The alternator's terminal box needs its side wall away from the cabinet. The wall also lets in cooling air.

Heights and widths are from the alternator's axis, lengths from the outer face of the box's rear wall. The end walls' edge runs from 305 out and 440 up, down to 250 up, then slants to the 554 mm barrel at 196 out and 196 up. Between these walls are 458 mm, starting at 2 mm. The barrel's rear ring ends at 42 mm and must stay clear.

The lid rests at 440 up. Two M5 screws hold it here, 293 out, at 61 and 401 mm. Two bars, 30 x 8 mm, end against the inside at 117 and 407 mm, with their tops 292 up. They carry the live studs, which stand 200 out, at 184 to 344 mm, and reach 339 up.

A 12 mm test finger must not reach live parts, and the alternator is to meet IP23. Quantity: 300 a year.

The wall follows the end walls' edge with two bends in one 2 mm sheet of DC01, laser-cut and folded. It is welded to both end walls and the barrel, and painted with them.

At the top the sheet turns in by 24 mm to carry the lid. Two 6.4 mm holes in the middle of this flange take clinch nuts for the M5 screws, as 2 mm of sheet is too thin for a useful thread.

Air enters through 21 slots of 80 x 6 mm in seven rows, about 21 x 80 x 6 = 10,000 mm2. They are half as high as the test finger is thick. The first bar covers part of one slot in the lowest row.

A notch, 42 mm long and 33 mm up the slope, clears the barrel's ring. It stays open, so IP23 is not met until a closing plate covers it. Plain slots would miss IP23 too. Spray at 60 degrees from the vertical falls 105 x tan 30° = 61 mm on its way to the live studs, so from the two upper rows, 377 to 401 mm up, it would land on them at 316 to 340 mm. A hood outside the slots keeps it off, closed at the top and sides and open below: 300 mm wide and 40 mm deep inside, from 410 down to 280 mm up. Spray that passes under its edge is still falling, so it meets the wall below the lowest slots, which start at 287 mm. The hood's mouth of 300 x 40 = 12,000 mm2 is larger than the slots. A strip with one bend and two flat cheeks, all of the same sheet, are welded to the wall with closed seams, so that water running down the wall stays out too. Spray is still to be tested, with the hood on.

The model, in build123d:

```python
"""Terminal box far side, from the alternator's axis; x = 0 is the box's middle, 231 mm from the outer face of its rear wall."""

import math
from functools import cache
from build123d import *

BEND_R = {0.3: 0.3, 1: 1.5, 1.5: 2, 2: 2.5, 3: 4, 4: 5, 5: 6.5, 6: 8, 10: 15}  # inside radius by sheet thickness
CLINCH = {5: (6.4, 8.7, 2), 6: (8.7, 11, 4)}  # hole, body across, high
SAE_D = 554
BARREL_X = 160
BARREL_D = SAE_D
RING_T = 20
TERMINAL_X, TERMINAL_L, TERMINAL_HALF, TERMINAL_TOP, TERMINAL_KNEE, TERMINAL_T = 138, 462, 305, 440, 250, 2
LID_SCREW_X, LID_SCREW_Y = (-170, 170), 293
HOOD_W, HOOD_D, HOOD_Z = 300, 40, (280, 410)  # inside
ADD = Mode.ADD
CUT = Mode.SUBTRACT
X, Y, Z = Vector(1, 0, 0), Vector(0, 1, 0), Vector(0, 0, 1)


def polar(r, angle):
    return r * math.cos(math.radians(angle)), r * math.sin(math.radians(angle))


def outline(corners):
    """A polygon; a third number rounds that corner."""
    with BuildSketch() as sketch:
        Polygon(*[c[:2] for c in corners], align=None)
        for u, v, r in (c for c in corners if len(c) > 2):
            fillet(sketch.vertices().sort_by_distance((u, v, 0))[0], r)
    return sketch.sketch


def panes(w, h, r=0, at=((0, 0),)):
    """Rectangles, with corners of radius r, about the points at."""
    with BuildSketch() as one:
        RectangleRounded(w, h, r) if r else Rectangle(w, h)
    return Sketch([Pos(*p) * one.sketch.face() for p in at])


def beside(points, t):
    """The line that runs t to the left of points."""
    left = [Z.cross(Vector(*b) - Vector(*a)).normalized() for a, b in zip(points, points[1:])]
    steps = [(m + n) * (t / (1 + m.dot(n))) for m, n in zip([left[0], *left], [*left, left[-1]])]
    return [(u + s.X, v + s.Y) for (u, v), s in zip(points, steps)]


def folded(points, t):
    """Section of a bent sheet: one face runs through points, the metal lies to its left."""
    face, back = list(points), beside(points, t)
    for k in range(1, len(points) - 1):
        a, b, c = (Vector(*p) for p in points[k - 1:k + 2])
        outer = (b - a).cross(c - b).Z > 0
        face[k], back[k] = (*face[k], BEND_R[t] + t * outer), (*back[k], BEND_R[t] + t * (not outer))
    return outline(face + back[::-1])


def shaped(section):
    return outline(section) if isinstance(section, list) else section


def along_x(section, x0, x1, mode=ADD):
    """Extrudes a section drawn in (y, z)."""
    extrude(Plane.YZ.offset(x0) * shaped(section), x1 - x0, dir=X, mode=mode)


def along_y(section, y0, y1, mode=ADD):
    """Extrudes a section drawn in (x, z)."""
    extrude(Plane.XZ.offset(-y0) * shaped(section), y1 - y0, dir=Y, mode=mode)


def bosses(d, places, way, length, mode=ADD):
    add([Solid.make_cylinder(d / 2, length, Plane(p, z_dir=way)) for p in places], mode=mode)


def holes(d, places, way, depth):
    bosses(d, places, way, depth, CUT)


TERMINAL_FOOT = polar(BARREL_D / 2, 135)
TERMINAL_MID = TERMINAL_X + TERMINAL_L / 2


def terminal_side():
    """Folded side, notched round the barrel's ring."""
    half, slope = TERMINAL_L / 2 - TERMINAL_T, math.degrees(math.atan2(TERMINAL_FOOT[1] - TERMINAL_KNEE, TERMINAL_FOOT[0] + TERMINAL_HALF))
    along_x(folded([(24 - TERMINAL_HALF, TERMINAL_TOP), (-TERMINAL_HALF, TERMINAL_TOP), (-TERMINAL_HALF, TERMINAL_KNEE), TERMINAL_FOOT], TERMINAL_T), -half, half)
    along_x(Pos(*TERMINAL_FOOT) * Rot(0, 0, slope) * panes(66, 10), -half, BARREL_X + RING_T + 2 - TERMINAL_MID, CUT)
    holes(CLINCH[5][0], [(x, -LID_SCREW_Y, TERMINAL_TOP) for x in LID_SCREW_X], -Z, TERMINAL_T)


@cache
def make_terminal_far_side():
    with BuildPart() as part:
        terminal_side()
        along_y(panes(80, 6, 2.5, [(x, z) for x in (-100, 0, 100) for z in range(290, 400, 18)]), -TERMINAL_HALF, TERMINAL_T - TERMINAL_HALF, CUT)  # air inlet
        # a hood keeps slanting spray from the slots: a bent strip for its top and front, and two cheeks
        (low, high), front, half = HOOD_Z, -TERMINAL_HALF - HOOD_D, HOOD_W / 2
        along_x(folded([(front, low), (front, high), (-TERMINAL_HALF, high)], TERMINAL_T), -half - TERMINAL_T, half + TERMINAL_T)
        for x in (-half - TERMINAL_T, half):
            along_x(panes(HOOD_D, high - low, at=[(front + HOOD_D / 2, (low + high) / 2)]), x, x + TERMINAL_T)
        mirror(about=Plane.XZ, mode=Mode.REPLACE)
    return part.part


result = make_terminal_far_side()
```
